A drone's camera cradle is tilted by a small servo. This gear, one per aircraft and 100 a year, sits on the cradle's side. Its datum is the tilt axis.

- It meshes with a plastic pinion of 40 teeth, module 0.5, 2.5 mm wide, at 27.5 mm centres. The pinion lies above and behind, 21.5 mm up and 17.1 mm back.
- The cradle turns 98.5 degrees: from windows down, 90 that swing them forward and 8.5 the other way.
- A 3 mm pivot pin passes through it into the cradle. The cradle can take one more small pin, 8 mm above the axis.
- It fills the 3.5 mm between the cradle's face and the bearing's shim.
- Camera windows turn with it, 7.9 mm below the axis.
- Peak torque is 0.17 N m. Play at the camera should stay under half a degree.
- It runs dry, in a housing open to damp air.

Centres of 27.5 mm with a 40-tooth pinion call for 70 teeth, an 18 mm tip radius. A full wheel would cut through the windows 7.9 mm below, so only a sector remains. The sweep uses 98.5 / 5.14 = 19 teeth; I keep 22 so that the mesh is whole at both ends. Below the axis only an 8 mm hub is left.

I mill it 3.45 mm thick from 6061, light and corrosion-resistant, and hob the teeth. Aluminium runs dry against the plastic pinion. Teeth on both gears are cut 0.04 mm thin, which gives 2 x 0.04 / 17.5 rad, or 0.26 degrees of play in the mesh.

The pivot hole is reamed to 3.02 mm. A second hole of 2.02 mm, 8 mm out, takes a pin that could carry the torque alone: 0.17 N m / 8 mm = 21 N, or 7 MPa of shear. The teeth see 9.7 N, about 18 MPa.

On its pins alone, the gear would miss the limit on play. Each hole is 0.02 mm wider than its pin, so the gear could rock on the cradle by 2 x 0.02 / 8 rad, or 0.29 degrees; with the mesh that makes 0.55, over the half degree. So I bond it to the cradle's face with a 0.05 mm film of epoxy, for which its thickness leaves room. The pivot pin goes in while the film is wet, and keeps the gear true until it sets. The film under the 8 mm hub alone would hold the peak torque at about 2 MPa. Then only the 0.26 degrees of the mesh remain.

The model, in FreeCAD:

```python
"""Tilt gear. The origin is on the tilt axis, at the face that is bonded to the cradle; x points back, y down and z away from the cradle."""

import math
import FreeCAD as App
import Part
from FreeCAD import Vector


def sin(degrees):
    return math.sin(math.radians(degrees))


def cos(degrees):
    return math.cos(math.radians(degrees))


def round_about(radius, angles):
    return [Vector(radius * cos(a), radius * sin(a), 0) for a in angles]


CHEEK_Y = 22.2
PIVOT_D = 3
PIVOT_SHIM_T = 0.5
CRADLE_ENDS = (PIVOT_SHIM_T - CHEEK_Y, 18.2)
GEAR_PIN = (0, 8)
GEAR_PIN_D = 2
MODULE = 0.5
TILT_TEETH = 70
BACKLASH = 0.04
BOND_T = 0.05  # film of epoxy between the cradle and the gear
SECTOR_START, SECTOR_TEETH, SECTOR_HUB_D, SECTOR_W = 7, 22, 8, CHEEK_Y - PIVOT_SHIM_T - CRADLE_ENDS[1] - BOND_T
SECTOR_FILLET_R = 3


def gear_outline(teeth):
    """Involute teeth, 20 degrees; the first stands on +x."""
    pitch = MODULE * teeth / 2
    base, root, tip = pitch * cos(20), pitch - 1.25 * MODULE, pitch + MODULE

    def involute(r):
        angle = math.acos(min(base / r, 1))
        return math.degrees(math.tan(angle) - angle)

    def flank(middle, way):
        half = math.degrees((math.pi * MODULE / 2 - BACKLASH) / (2 * pitch)) + involute(pitch)
        return [round_about(r, [middle + way * (half - involute(r))])[0] for r in (root, pitch, tip)]

    edges = []
    for k in range(teeth):
        rise, fall, following = flank(360 * k / teeth, -1), flank(360 * k / teeth, 1), flank(360 * (k + 1) / teeth, -1)
        edges += [
            Part.Arc(*rise).toShape(),
            Part.LineSegment(rise[-1], fall[-1]).toShape(),
            Part.Arc(*fall[::-1]).toShape(),
            Part.LineSegment(fall[0], following[0]).toShape(),
        ]
    return Part.Face(Part.Wire(edges))


def sector_outline(radius):
    """The part of the tilt gear that meshes, from one tooth gap to another, and its hub."""
    first, last = (-360 / TILT_TEETH * teeth for teeth in (SECTOR_START - 0.5, SECTOR_START + SECTOR_TEETH - 0.5))
    middle = (first + last) / 2
    hub = SECTOR_HUB_D / 2
    reach = math.sqrt((hub + SECTOR_FILLET_R) ** 2 - SECTOR_FILLET_R ** 2)
    turn = math.degrees(math.asin(SECTOR_FILLET_R / (hub + SECTOR_FILLET_R)))

    def fillet(angle, way):
        """Start, middle and end of the arc from a straight side to the hub."""
        centre = round_about(hub + SECTOR_FILLET_R, [angle + way * turn])[0]
        return (
            round_about(reach, [angle])[0],
            centre + round_about(SECTOR_FILLET_R, [angle + way * (turn / 2 - 135)])[0],
            round_about(hub, [angle + way * turn])[0],
        )

    rim = round_about(radius, (last, middle, first))
    leave, arrive = fillet(first, 1), fillet(last, -1)
    return Part.Face(Part.Wire([
        Part.Arc(*rim).toShape(),
        Part.LineSegment(rim[-1], leave[0]).toShape(),
        Part.Arc(*leave).toShape(),
        Part.Arc(leave[-1], round_about(hub, [middle + 180])[0], arrive[-1]).toShape(),
        Part.Arc(*arrive[::-1]).toShape(),
        Part.LineSegment(arrive[0], rim[0]).toShape(),
    ]))


gear = gear_outline(TILT_TEETH).extrude(Vector(0, 0, SECTOR_W))
sector = sector_outline(MODULE * TILT_TEETH).extrude(Vector(0, 0, SECTOR_W))
part = gear.common(sector)
part = part.cut(Part.makeCylinder(PIVOT_D / 2 + 0.01, SECTOR_W))
part = part.cut(Part.makeCylinder(GEAR_PIN_D / 2 + 0.01, SECTOR_W, Vector(GEAR_PIN[0], -GEAR_PIN[1], 0)))

result = part.removeSplitter()
Part.show(result)
```
